Two road wheels of a tracked robot rock together on a 20 mm pin, and this part hangs that pin from the frame's two beams. Taking the pin's middle as datum, the beams' inner faces lie 55 mm to either side, with 11 mm holes 62 mm up and 6.1 mm holes 78 mm up; the wheel carrier's plates, 6.35 mm thick, have their inner faces at 46.8 mm, and their roof peaks 25.6 mm up and falls 8.5 degrees fore and aft. The rock must stop at 10 degrees each way, clear of wheels of 45 mm radius centred 60 mm fore and aft and 28 mm down, of a 38 mm radius roller centred 57 mm aft and 72 mm up, and of a cross bar between the beams whose rear face lies 19 mm forward, from 73 mm up. It bears 1,150 N of weight and 800 N sideways, in mud, and we need 160 a year.

The hanger has to be wide where it meets the beams and narrow where it enters the carrier. I mill it from 6061-T6 as an arch, 30 mm long fore and aft, which leaves 4 mm to the roller, 4 mm to the cross bar and 6 mm to the wheels.

Below 26 mm the legs measure 93.2 mm across, with 0.2 mm of play to each plate. Above that they step out to the full 110 mm. The underside of the step is the stop: one slope of the roof meets it at each end of the rock.

If one leg takes the whole side load, its 10.6 mm thickness bends to 800 × 26 / (30 × 10.6² / 6) = 37 MPa.

M10 threads 20 mm deep pull each end to its beam. A 6 mm dowel above each screw keeps the hanger from turning about it. The arch removes the idle middle and leaves a 15 mm bridge.

The part in build123d (millimetres):

```python
"""Bogie hanger."""

import math
from functools import cache
from build123d import *

PITCH = {3: 0.5, 4: 0.7, 5: 0.8, 6: 1.0, 8: 1.25, 10: 1.5, 12: 1.75}
PRESS = 0.02
HANGER_R, HANGER_LEG, HANGER_SHOULDER, HANGER_SCREW, HANGER_DOWEL, HANGER_TOP = 15, 36, 26, 62, 78, 86  # half its length fore and aft, half the room between its legs, then heights over the pivot
CARRIER_HALF, FRAME_HALF, PIN_D = 46.8, 55, 20  # half the room between the plates of a bogie and of a frame
STOP_PIN = 6
X, Y, Z = Vector(1, 0, 0), Vector(0, 1, 0), Vector(0, 0, 1)
UNDER = (Align.CENTER, Align.CENTER, Align.MAX)


def along(point, way, x=None):
    """A place whose z points that way."""
    way = Vector(way)
    return Location(Plane(point, x_dir=x or (Y if abs(way.normalized().X) > 0.9 else X - way * (way.X / way.length**2)), z_dir=way))


def outline(corners):
    """A face through corners (x, y) or (x, y, radius)."""
    points, arcs = [Vector(c[0], c[1]) for c in corners], []
    for k, corner in enumerate(corners):
        here = points[k]
        back, on = (points[k - 1] - here).normalized(), (points[(k + 1) % len(points)] - here).normalized()
        half, radius = math.acos(back.dot(on)) / 2, corner[2] if len(corner) > 2 else 0
        leg = radius / math.tan(half)
        arcs.append((here + back * leg, here + (back + on).normalized() * (radius / math.sin(half) - radius) if radius else None, here + on * leg))
    edges = []
    for (start, middle, end), following in zip(arcs, arcs[1:] + arcs[:1]):
        if middle is not None:
            edges.append(Edge.make_three_point_arc(start, middle, end))
        if (following[0] - end).length > 1e-6:
            edges.append(Edge.make_line(end, following[0]))
    return Face(Wire(edges))


def panel(x0, x1, y0, y1, radius=0):
    return outline([(x0, y0, radius), (x1, y0, radius), (x1, y1, radius), (x0, y1, radius)])


def both_sides(half):
    """The corners of a shape that is the same on both sides of x = 0."""
    return [*half, *((-c[0], *c[1:]) for c in half[::-1])]


def pierce(points, d):
    """Round holes in the sketch at hand."""
    with Locations(*points):
        Circle(d / 2, mode=Mode.SUBTRACT)


def holes(spots, d, depth):
    """Holes in the part at hand, each down from its place."""
    with Locations(*spots):
        Cylinder(d / 2, depth, align=UNDER, mode=Mode.SUBTRACT)


def tapped(spots, d, depth):
    """Blind threads, drilled three pitches deeper."""
    holes(spots, d, depth)
    holes(spots, round(d - PITCH[d], 1), depth + 3 * PITCH[d])


def on_face(points, z, way=1):
    return [along((x, y, z), Z * way) for x, y in points]


HANGER_HALF, DOWEL_DEEP = CARRIER_HALF - 0.2, 12
HANGER_ARCH = both_sides([(HANGER_LEG, -HANGER_R - 1), (HANGER_LEG, HANGER_SHOULDER + 4, 20), (27, HANGER_SCREW - 10, 20), (27, HANGER_TOP - 15, 12)])


@cache
def make_bogie_hanger():
    """An arch between the beams; its legs reach down between the bogie's plates. The pivot is on z, and y is up."""
    with BuildPart() as part:
        with BuildSketch():
            add(outline(both_sides([(HANGER_R, -HANGER_R, HANGER_R), (HANGER_R, HANGER_TOP)])))
            pierce([(0, 0)], PIN_D)
        extrude(amount=FRAME_HALF, both=True)
        extrude(Plane.ZY * outline(HANGER_ARCH), HANGER_R, both=True, mode=Mode.SUBTRACT)
        for end in -1, 1:
            extrude(Pos(0, 0, end * HANGER_HALF) * panel(-HANGER_R, HANGER_R, -HANGER_R, HANGER_SHOULDER), FRAME_HALF, dir=Z * end, mode=Mode.SUBTRACT)
            tapped(on_face([(0, HANGER_SCREW)], end * FRAME_HALF, end), 10, END_THREAD)
            holes(on_face([(0, HANGER_DOWEL)], end * FRAME_HALF, end), STOP_PIN - PRESS, DOWEL_DEEP + 2)
    return part.part


END_THREAD = 20

result = make_bogie_hanger()
```
